This part carries the right-hand motor and gears of a small toy robot, 50,000 a year, greased and closed by a cover. Sizes are mm from the wheel axle (y back, z up) and from the robot's middle (x outboard). The motor, 20.1 high and 15.1 wide with a 6.1 boss, has its front at x 13.7 and its axis at (2.5, 27.2); 1.5 steel pins stand at (13.0, 27.2), (11.2, 16.9) and (2.8, 10.6), and the 2 mm axle turns at 61 rpm with up to 0.05 N m. The opposite motor's rear faces it at (23.4, 27.2), x 11.3; its terminals, 6.6 above and below its axis, reach x 14.3, and its shaft x 15.3. The cover meets it at x 15.4, with screws at (-7.4, 16.8) and (17.2, 6.2) and locating holes at (-4.8, 22.3) and (20.9, 11.9); 4.6 posts from the opposite case arrive at (13, 39.8) and (23.8, 8), and chassis posts at x 19, (-14, -3) and (30.7, 10.3). A finger at y -14 has to hold down the line sensor board, whose top lies at z -7.4 and whose edge is at x 13.5.

Shaft distances decide whether small gears run, so one ABS moulding holds motor, pins and axle, all drawn along the shafts. Its base is a 1.2 mm plate.

The motor slides into a 13.5 mm deep cradle shaped like its can. Four crush ribs overlap the can by 0.06 mm each, 0.12 mm across a pair, to grip it. Cradle and can may each be about 0.05 mm off, so a small can in a wide cradle is still gripped by 0.02 mm. Ribs that overlap by only 0.02 mm each, 0.04 mm across a pair, would leave it 0.06 mm loose. Two ribs stand 0.2 mm behind the opposite motor and stop it creeping out of its own cradle.

The pins are pressed into 1.48 mm bores, 2.75 to 4.65 mm deep. The axle runs in a 2.12 mm bore only 2.5 mm long and relieved behind, which is easier to keep true than a long one.

Two dowels with tapered ends, 4.5 mm long, guide the cover on. Shallow cups take the opposite case's posts, and screws through them make the two cases one stiff box. Forked feet with side cheeks sit on the chassis posts and take the screws there.

The model, in CadQuery:

```python
"""Right gear case. From the wheel axle, x runs back and y up. z is measured from the robot's middle: outboard is plus in gear_case, and minus in the finished part, which is mirrored."""

import math
import cadquery as cq

WALL = 1.5  # the feet's floors
RIB = 1.2  # ribs and inner walls
DRAFT = 1  # degrees: on walls, ribs and posts
RIB_R = RIB / 2
BOSS_R = 0.5
PLAY = 0.15  # between mouldings that go together or run
LEAD_IN = 0.3  # at the mouth of a bore
PRESS = 0.02  # a pin of 1.5 is this much larger than its bore: a lasting strain of 1.4%
CRUSH = 0.06  # each crush rib overlaps the motor's can by this much: a pair outdoes the spread of cradle and can, 0.05 each
SIDES = (1, -1)  # left, right


def polar(start, length, angle):
    return start[0] + length * math.cos(math.radians(angle)), start[1] + length * math.sin(math.radians(angle))


BOSS = 4.6
CLEAR = 2.5
BOARD_T = 1
WHEEL_D = 28
AXLE_Z = WHEEL_D / 2
AXLE_D = 2
AXLE_PLAY = 0.12
PIN_D = 1.5
PIN_BOSS = 3.4
MODULE = 0.5
SHIFT = 0.35
SETTLE = 0.05  # the shafts stand this much closer than the pitch circles: the load pushes the gears apart by their play
MIDDLE_TEETH, OUTPUT_TEETH, PINION_TEETH = 32, 34, 10
THIRD_WAY, SECOND_WAY, FIRST_WAY = 75, 37, 80  # degrees from each shaft to the next, from the axle up
MOTOR_WAY = {1: 0, -1: 180}  # the left motor lies behind the right one
SHAFTS_APART = MODULE * (MIDDLE_TEETH + PINION_TEETH) / 2 - SETTLE
THIRD = polar((0, 0), MODULE * (OUTPUT_TEETH + PINION_TEETH) / 2 - SETTLE, THIRD_WAY)
SECOND = polar(THIRD, SHAFTS_APART, SECOND_WAY)
FIRST = polar(SECOND, SHAFTS_APART, FIRST_WAY)
MOTOR_AT = {s: polar(FIRST, SHAFTS_APART, MOTOR_WAY[s]) for s in SIDES}
CASE_X = 14.2
CASE_IN = 15.4
MOTOR_X = 13.7
MOTOR_END = 0.2
CRADLE_L = 14
LAYER = 2.1
END_PLAY = 0.15
FIRST_X, SECOND_X, THIRD_X = (15.7 + k * LAYER for k in range(3))
OUTPUT_X, OUTPUT_HUB, HUB_BOSS = 22.5, 3, 4.2
RELIEF_D = 9.6
RELIEF = 0.3
CLUTCH_HUB = 2.3
PINS = [(FIRST, 11.7, FIRST_X), (SECOND, 13, SECOND_X), (THIRD, 14.7, THIRD_X - CLUTCH_HUB)]  # place, where the pin starts, where its gear starts
CASE_SCREWS, CASE_DOWELS, DOWEL_D, DOWEL_L = [(-7.4, 16.8), (17.2, 6.2)], [(-4.8, 22.3), (20.9, 11.9)], 1.6, 4.5
CASE_WALL, CASE_NOTCH = 1.1, (13.7, 1.4, -3.7)
TIES, TIE_CUP, TIE_CUP_H = [(13, 39.8), (23.8, 8)], 7, 2  # posts of the left case, screwed into cups on the right one
FEET, FOOT_X, FOOT_W, FOOT_TIP = [(-14, -3), (30.7, 10.3)], 19, 6.5, 2.6  # the undersides of each case's two feet
CHEEK_T, CHEEK_H = 0.95, 6
SENSOR_Z = 5.6
FINGER_X = 10.5
FINGER_H = 3
DC_MOTOR_D = 20.1  # can diameter
DC_MOTOR_FLATS = 15.1  # thickness over the can's flats
DC_MOTOR_BODY = 25  # length of the can and its end cap
DC_MOTOR_SHAFT = 2  # shaft diameter, round
DC_MOTOR_BOSS = 6.1  # boss round the shaft, diameter
DC_MOTOR_REAR = 10  # rear bearing boss, diameter
DC_MOTOR_TAB_X = 6.6  # terminals from the axis


def taper(length, angle=DRAFT):
    return abs(length) * math.tan(math.radians(angle))


def belt(workplane, circles):
    """The outline of a belt laid anticlockwise round circles (x, y, radius); a negative radius is a hollow corner."""
    normals = []
    for (ax, ay, ra), (bx, by, rb) in zip(circles, circles[1:] + circles[:1]):
        normals.append(math.atan2(by - ay, bx - ax) - math.acos((ra - rb) / math.hypot(bx - ax, by - ay)))

    def point(k, angle):
        x, y, r = circles[k % len(circles)]
        return x + r * math.cos(angle), y + r * math.sin(angle)

    outline = workplane.moveTo(*point(0, normals[-1]))
    for k, leave in enumerate(normals):
        arrive = normals[k - 1]
        sweep = (leave - arrive) % math.tau - (math.tau if circles[k][2] < 0 else 0)
        outline = outline.threePointArc(point(k, arrive + sweep / 2), point(k, leave)).lineTo(*point(k + 1, leave))
    return outline.close()


def rods(places, z0, z1, d):
    """Plain cylinders from z0 to z1."""
    return cq.Workplane("XY", origin=(0, 0, z0)).pushPoints(places).circle(d / 2).extrude(z1 - z0)


def posts(places, root, tip, d, angle=DRAFT):
    """Round posts that taper from root to a diameter d at tip."""
    post = cq.Solid.makeCone(d / 2 + taper(tip - root, angle), d / 2, abs(tip - root), cq.Vector(0, 0, root), cq.Vector(0, 0, math.copysign(1, tip - root)))
    return cq.Workplane("XY").pushPoints(places).eachpoint(lambda place: post.moved(place))


def bores(places, mouth, end, d, lead=LEAD_IN):
    """Plain holes with a lead-in at the mouth."""
    return rods(places, mouth, end, d).union(posts(places, mouth, mouth + math.copysign(lead, end - mouth), d, 45))


def slab(x, y, wide, long, root, tip):
    """A block that tapers from root to wide x long at tip."""
    more = 2 * taper(tip - root)
    return (
        cq.Workplane("XY", origin=(x, y, root))
        .rect(wide + more, long + more)
        .workplane(offset=tip - root)
        .rect(wide, long)
        .loft(ruled=True)
    )


def pegs(places, root, tip, d):
    """Plain pegs with a lead-in at the tip."""
    lead = tip + math.copysign(0.4, root - tip)
    return rods(places, root, lead, d).union(posts(places, lead, tip, d - 2 * taper(0.4, 35), 35))


def tip_radius(teeth, shift):
    return MODULE * (teeth / 2 + 1 + shift)


def motor_can(place, z0, z1, grow0, grow1):
    """The motor's flat-sided outline, its flats upright, grown at each end by so much."""
    def outline(grow):
        return (
            cq.Sketch()
            .circle(DC_MOTOR_D / 2 + grow)
            .rect(DC_MOTOR_FLATS + 2 * grow, 2 * DC_MOTOR_D, mode="i")
            .vertices()
            .fillet(RIB_R + grow)
        )

    return (
        cq.Workplane("XY", origin=(*place, z0))
        .placeSketch(outline(grow0), outline(grow1).moved(cq.Location(cq.Vector(0, 0, z1 - z0))))
        .loft(ruled=True)
    )


def case_foot(y, z):
    """A forked foot between two cheeks."""
    tip = FOOT_X + FOOT_TIP
    slope = (
        cq.Workplane("YZ", origin=(y, 0, 0))
        .polyline([(z + WALL + 0.3, tip), (z + CHEEK_H + 0.3, CASE_IN), (z + CHEEK_H + 0.3, tip)])
        .close()
        .extrude(FOOT_W, both=True)
    )
    underside = cq.Workplane(cq.Plane(origin=(y, z - 0.5, FOOT_X), xDir=(1, 0, 0), normal=(0, 1, 0)))
    return (
        slab(y, z + CHEEK_H / 2, FOOT_W, CHEEK_H - 2 * taper(FOOT_TIP), CASE_IN, tip)
        .cut(slab(y, z + WALL + taper(FOOT_X - CASE_IN) + CHEEK_H / 2, FOOT_W - 2 * CHEEK_T - 0.1, CHEEK_H, tip, CASE_IN))
        .cut(slope)
        .cut(belt(underside, [(0, 0, CLEAR / 2), (0, -4, CLEAR / 2 + 0.1)]).extrude(WALL + 1))
    )


def gear_case():
    """The inboard half of a gear case, as for the left side, with the cradle at the right side's motor."""
    own, other, axle = MOTOR_AT[-1], MOTOR_AT[1], [(0, 0)]
    (front_y, front_z), (rear_y, rear_z) = FEET
    finger, corner = SENSOR_Z + BOARD_T + 0.05 - AXLE_Z, FOOT_W / 2 - 1.5  # the finger's underside; the plate's corners, from the middle of a foot
    shoulders = {s: (MOTOR_AT[s][0] + s * 4.5, MOTOR_AT[s][1] + 7, 5.3) for s in SIDES}
    outline = [(front_y - corner, finger + 1.5, 1.8), (0, 0, tip_radius(OUTPUT_TEETH, -SHIFT) + 0.45 + CASE_WALL), (*CASE_NOTCH[:2], CASE_NOTCH[2] + CASE_WALL), (*CASE_SCREWS[1], 2.5), (*TIES[1], TIE_CUP / 2 + 0.2)]
    outline += [(rear_y + corner, rear_z + 0.8, 1.8), (rear_y + corner, rear_z + CHEEK_H, 1.8), shoulders[1], (*TIES[0], TIE_CUP / 2 + 0.2), shoulders[-1], (front_y - corner, front_z + CHEEK_H, 1.8)]
    mouth, thrust, can = CASE_X - CRADLE_L, OUTPUT_X - OUTPUT_HUB - END_PLAY, (DC_MOTOR_FLATS / 2, DC_MOTOR_D / 2)

    # the plate and the cradle, with a fillet round the cradle's root
    case = belt(cq.Workplane("XY", origin=(0, 0, CASE_X)), outline).extrude(CASE_IN - CASE_X)
    case = case.union(motor_can(own, CASE_X, mouth, 1.45, 1.3))
    root = case.faces("|Z").faces(">Z[-2]").val().innerWires()[0]
    case = case.newObject(root.Edges()).fillet(RIB_R)

    case = case.cut(posts([FIRST], CASE_IN, CASE_IN - RELIEF, RELIEF_D, 60))  # a shallow dish in the wall that a wheel's gate runs past
    for place, pin, gear in PINS:
        case = case.union(posts([place], CASE_IN - RELIEF, gear - END_PLAY, PIN_BOSS)).union(posts([place], CASE_X, pin - 1, PIN_BOSS))

    case = (
        case.cut(motor_can(own, MOTOR_X, mouth, 0.1, 0.25).faces(">Z").edges().fillet(RIB_R))
        .cut(motor_can(own, mouth + 1, mouth, 0.2, 0.6))
        .union(pegs([polar(own, can[k % 2] + 0.5 - CRUSH, 90 * k) for k in range(4)], MOTOR_X, MOTOR_X - 6, 1))  # crush ribs grip the can
        .cut(bores([own], MOTOR_X, CASE_IN, DC_MOTOR_BOSS + PLAY))
    )
    for s in SIDES:  # stops behind the other side's motor
        case = case.union(slab(other[0] + s * (DC_MOTOR_REAR / 2 + 1), other[1], RIB, 9, CASE_X, DC_MOTOR_BODY - MOTOR_X + MOTOR_END))
    # room for its terminals and its shaft
    case = case.cut(rods([(other[0], other[1] + s * DC_MOTOR_TAB_X) for s in SIDES], CASE_X, CASE_X + 0.5, 3))
    case = case.cut(rods([other], CASE_X, CASE_IN, DC_MOTOR_SHAFT + 1))

    case = (
        case.union(posts(axle, CASE_IN, thrust, HUB_BOSS))
        .edges(cq.selectors.BoxSelector((-3, -3, CASE_IN - 0.1), (3, 3, CASE_IN + 0.1)))
        .fillet(BOSS_R)
    )
    # a short bearing, relieved behind
    case = case.cut(bores(axle, thrust, thrust - 2.5, AXLE_D + AXLE_PLAY)).cut(posts(axle, CASE_X, thrust - 2.5, AXLE_D + 0.3))
    for place, pin, gear in PINS:
        case = case.cut(bores([place], gear - END_PLAY, pin, PIN_D - PRESS))

    # the dowels' tapered ends find the cover before the pins do
    case = case.union(rods(CASE_DOWELS, CASE_IN, CASE_IN + DOWEL_L / 2, DOWEL_D))
    case = case.union(posts(CASE_DOWELS, CASE_IN + DOWEL_L / 2, CASE_IN + DOWEL_L, DOWEL_D - 2 * taper(DOWEL_L / 2, 6), 6))
    case = case.cut(rods(CASE_SCREWS, CASE_X, CASE_IN, CLEAR))

    case = (
        case.union(posts(TIES, CASE_X, CASE_X - TIE_CUP_H, TIE_CUP))
        .cut(bores(TIES, CASE_X - TIE_CUP_H, CASE_X, BOSS + PLAY, 0.5))
        .cut(rods(TIES, CASE_X, CASE_IN, CLEAR))
    )
    for place in FEET:
        case = case.union(case_foot(*place))
    return case.union(slab(front_y, finger + FINGER_H / 2, RIB, FINGER_H - 2 * taper(CASE_X - FINGER_X), CASE_X, FINGER_X))


result = gear_case().mirror("XY")
```
